The left fin of a small pool robot is fixed, and helps to press it down when it dives under way. Datum: x aft, y outward from the side plate's outer face, z up from the deck's mid-plane, in mm.

- Side plate, 3 thick, with two slots 20.2 long and 3.35 high, centred at x -80 and 6, z -3.
- Deck: underside at z -1.5, reaching y 17, from x -128 to 48.
- Two propeller guards, 55 across, axes along x at y 29. One is at z 32.5, from x -51.5 to -36.5; the other at z -32.5, from x -96.5 to -81.5. The fin passes between them without touching.
- It carries two 14 g trim weights, 18 x 50, on top at x -168 and -135, centred near y 72, long side outward.
- Water load: 0.4 m/s, broadside at worst.
- It may reach y 150.
- Fresh or chlorinated water, children's hands; 60 a year.

The guards leave a slot only 10 mm high at y 29, so the fin has to be thin there. I laser-cut it from 3 mm ABS, which fits the side plate's slots, and bend it hot along one line at y 18.

Flat, it would sit 0.5 mm from the lower guard. Raised 15 degrees it clears that guard by 2.1 mm and the upper by 2.7 mm; at 20 degrees the upper gap falls to 1 mm.

Two 20 mm tenons with chamfered tips place the fin and carry it while its cement sets. The flange laps 16.7 mm under the deck over 152 mm of length. The raised panel is 207 mm long and 90 mm out, and runs forward to x -183 to hold the weights. Broadside load is ½ x 1000 x 0.4² x 1.2 x 0.017 m² = 1.6 N, so 3 mm is ample. The panel's two tip corners and its front root corner are rounded at 20 to 36 mm for children's hands.

The model, in build123d:

```python
"""Port wing. It is built as the starboard one and mirrored at the end, so outward is -y in the result.
SIDE_IN, SIDE_OUT and the constants ending in _Y count from the robot's middle."""

import math
from build123d import *

SHEET = 3  # deck, side plates, wings and bow
LEDGE_FRONT = -128
SIDE_IN = 146
SIDE_OUT = SIDE_IN + SHEET
DIHEDRAL, WING_BEND_Y, WING_BEND_R, WING_SPAN = 15, 167, 6, 90
WING_FRONT, WING_REAR, WING_TIP_REAR, WING_ROOT_FRONT, WING_ROOT_Y = -183, 24, -8, -172, 160
WING_R_ROOT, WING_R_FRONT, WING_R_REAR = 22, 20, 36
WING_FLANGE_Y = SIDE_OUT + 0.3  # the flange laps under the deck
TENON_X = (-80, 6)
TENON_L = 20


def polar(radius, degrees):
    return radius * math.cos(math.radians(degrees)), radius * math.sin(math.radians(degrees))


def round_corners(sketch, corners):
    """Fillets the corners {(x, y): radius} of the sketch in work, and their mirror images about x."""
    for (x, y), radius in corners.items():
        fillet([v for v in sketch.vertices() if math.hypot(v.X - x, abs(v.Y) - abs(y)) < 0.01], radius)


def on_wing(span, above=0):
    """(y, z) of a point that far out along the wing's upper face; y from the side plate's outer face, z from the deck's middle."""
    y, z = polar(WING_BEND_R - above, DIHEDRAL - 90)
    out, up = polar(span, DIHEDRAL)
    return WING_BEND_Y - SIDE_OUT + y + out, -SHEET / 2 + WING_BEND_R + z + up


def wing_panel():
    """Plan of the raised part of a wing: x, and span from the bend."""
    corners = [(WING_ROOT_FRONT, 0), (WING_REAR, 0), (WING_TIP_REAR, WING_SPAN), (WING_FRONT, WING_SPAN), (WING_FRONT, WING_ROOT_FRONT - WING_FRONT)]
    with BuildSketch() as panel:
        Polygon(*corners, align=None)
        round_corners(panel, {corners[2]: WING_R_REAR, corners[3]: WING_R_FRONT, corners[4]: WING_R_ROOT})
    return panel.sketch


def wing_flange():
    """Plan of the flat root: x, and y from the bend."""
    root, lap = WING_ROOT_Y - WING_BEND_Y, WING_FLANGE_Y - WING_BEND_Y
    with BuildSketch() as flange:
        Polygon((WING_ROOT_FRONT, 0), (WING_ROOT_FRONT - root, root), (LEDGE_FRONT, root), (LEDGE_FRONT, lap), (WING_REAR, lap), (WING_REAR, 0), align=None)
        with Locations(*[(x, lap) for x in TENON_X]):
            Rectangle(TENON_L, WING_FLANGE_Y - SIDE_IN, align=(Align.CENTER, Align.MAX))
        chamfer(flange.vertices().group_by(Axis.Y)[0], 1)
    return flange.sketch


def make_starboard_wing():
    bend = WING_BEND_Y - SIDE_OUT
    with BuildPart() as wing:
        with BuildSketch(Plane((0, bend, -SHEET / 2))):
            add(wing_flange())
        extrude(amount=SHEET, dir=(0, 0, -1))
        revolve(wing.faces().sort_by(Axis.Y)[-1], Axis((0, bend, WING_BEND_R - SHEET / 2), (1, 0, 0)), DIHEDRAL)
        with BuildSketch(Plane((0, *on_wing(0)), x_dir=(1, 0, 0), z_dir=(0, *polar(1, DIHEDRAL + 90)))):
            add(wing_panel())
        extrude(amount=SHEET, dir=(0, *polar(1, DIHEDRAL - 90)))
    return wing.part


result = mirror(make_starboard_wing(), Plane.XZ)
```
